A robot's lift works by spinning a ball screw nut round a shaft that does not turn. This part brings the belt's drive to the nut, from underneath.

Measure downward from the nut's lower end face, in mm.
- The nut is 43.5 across, with six M4 threads on a 36 circle, 9 deep. The shaft is 20.
- The belt, HTD 5M and 9 wide, runs from 8.5 to 17.5 below the face. It comes up from below together with the part.
- The motor's wheel has 24 teeth and makes 1.5 turns for each turn of the nut. Its one flange lies above the belt.
- Torque 1.4 N m at most; about 3,300 rpm.
- A fixed housing surrounds it with a 69 bore. Another wheel begins 24.5 below the face.
- Quantity: 200 a year. Dry surroundings.

The belt runs well below the nut, so the wheel needs a neck: a 48 mm hub that reaches 7 mm down to the teeth. That is slimmer than the tooth roots, at 51.8 mm, so the cutter can run out past the hub.

The ratio gives 36 teeth, 56.2 mm across the tips. The belt pull is only 1.4 / 0.0286 = 49 N, so speed matters more than strength. I choose 6061-T6 for low inertia, turned, with milled teeth.

The flange is at the lower end, where the belt would otherwise drop off. It is 60.2 mm across and leaves 4.4 mm to the housing. The whole part ends 21 mm below the nut's face, 3.5 mm above the next wheel.

A recess 3 mm deep centres it on the nut. The six screw heads are sunk 8 mm from below.

The model, in build123d:

```python
"""Screw pulley. It hangs under its nut, so its flange is at the far end.
It is drawn upside down: z = 0 is the nut's lower end face, and z counts downward from there."""

import math
from collections import namedtuple
from build123d import *

CLEARANCE = {3: 3.4, 4: 4.5, 5: 5.5, 6: 6.6, 8: 9}
COUNTERBORE = {3: 6, 4: 8, 5: 10, 6: 11, 8: 14}
LEAD_IN = 0.5


def polar(radius, angle):
    return radius * math.cos(math.radians(angle)), radius * math.sin(math.radians(angle))


def bolt_circle(d, count, start=0):
    return [polar(d / 2, start + 360 * k / count) for k in range(count)]


def on_top(points, z):
    """Places on a face that looks up."""
    return [Pos(x, y, z) for x, y in points]


Servo = namedtuple("Servo", "frame pilot pilot_h pcd holes flange shaft shaft_l body brake encoder")
J3_SERVO = J4_SERVO = Servo(40, 30, 2.5, 46, 2, 5, 8, 25, 45, 38, 24)
Key = namedtuple("Key", "shaft w length depth at")  # DIN 6885 A; at: its middle, from the motor's flange
SMALL_KEY = Key(J4_SERVO.shaft, 3, 16, 1.8, 15)  # 8 mm servo shafts are sold with the 3 mm keyway
NUT_HUB = 43.5
HUB_HOLES = bolt_circle(36, 6)
SCREW_SPAN = (-11, 37)
CARRIER_H = 56
BELT_PITCH = 5
BELT_LAND = 0.572
TOOTH_DEPTH, TOOTH_R, TOOTH_FLANK = 2.16, 1.5, 20
Belt = namedtuple("Belt", "teeth width motor nut face standoff key hub")  # key and hub: of the motor's pulley
LIFT_BELT = Belt(60, 9, 24, 36, 11, 50, SMALL_KEY, 8)
WHEEL_BORE = 22
WHEEL_RECESS = 3
WHEEL_FLANGE = 2
WHEEL_LIP = 2
WHEEL_GRIP = 13
SLIM_HUB = 48  # on the screw nut: the cutter for the teeth passes it
LIFT_LEVEL = 32


def pitch_radius(teeth):
    return teeth * BELT_PITCH / (2 * math.pi)


def tip_radius(teeth):
    return pitch_radius(teeth) - BELT_LAND


def half_section(*points):
    """A sketch of (radius, z) points, to revolve about z."""
    with BuildSketch(Plane.XZ) as section:
        Polygon(*points, align=None)
    return section.sketch


def tooth_gaps(teeth):
    """The grooves of an HTD 5M pulley; the first lies on x."""
    root = tip_radius(teeth) - TOOTH_DEPTH + TOOTH_R
    touch, out = Vector(root, 0) + Vector(polar(TOOTH_R, 90 + TOOTH_FLANK)), Vector(polar(2 * TOOTH_R, TOOTH_FLANK))
    with BuildSketch() as gap:
        with BuildLine():
            arc = ThreePointArc(touch, (root - TOOTH_R, 0), (touch.X, -touch.Y))
            Polyline(arc @ 1, (touch.X + out.X, -touch.Y - out.Y), touch + out, arc @ 0)
        make_face()
    with BuildSketch() as gaps:
        with PolarLocations(0, teeth):
            add(gap.sketch)
    return gaps.sketch


LIFT_WHEEL_H = CARRIER_H + SCREW_SPAN[0] - (LIFT_LEVEL - LIFT_BELT.face / 2 - 0.5)


def nut_pulley(belt, shoulder, hub, rim):
    """It seats on the nut's end face at z = 0, and its teeth begin at shoulder; rim: its section, onward from the hub."""
    recess, end = NUT_HUB / 2, rim[-1][1]
    with BuildPart() as pulley:
        revolve(half_section(
            (WHEEL_BORE / 2, 0), (recess, 0), (recess, LEAD_IN - WHEEL_RECESS), (recess + LEAD_IN, -WHEEL_RECESS), (hub / 2, -WHEEL_RECESS), (hub / 2, rim[0][1]),
            *rim, (WHEEL_BORE / 2, end)), axis=Axis.Z)
        with BuildSketch(Plane.XY.offset(shoulder)):
            add(tooth_gaps(belt.nut))
        extrude(amount=belt.face + 1, dir=(0, 0, 1), mode=Mode.SUBTRACT)
        with Locations(*on_top(HUB_HOLES, end)):
            CounterBoreHole(CLEARANCE[4] / 2, COUNTERBORE[4] / 2, end - WHEEL_GRIP)
    return pulley.part


tip, shoulder, end = tip_radius(LIFT_BELT.nut), LIFT_WHEEL_H - LIFT_BELT.face - 1, LIFT_WHEEL_H

result = nut_pulley(LIFT_BELT, shoulder, SLIM_HUB, [
    (tip - LEAD_IN, shoulder), (tip, shoulder + LEAD_IN), (tip, end), (tip + WHEEL_LIP, end), (tip + WHEEL_LIP, end + WHEEL_FLANGE)])
```
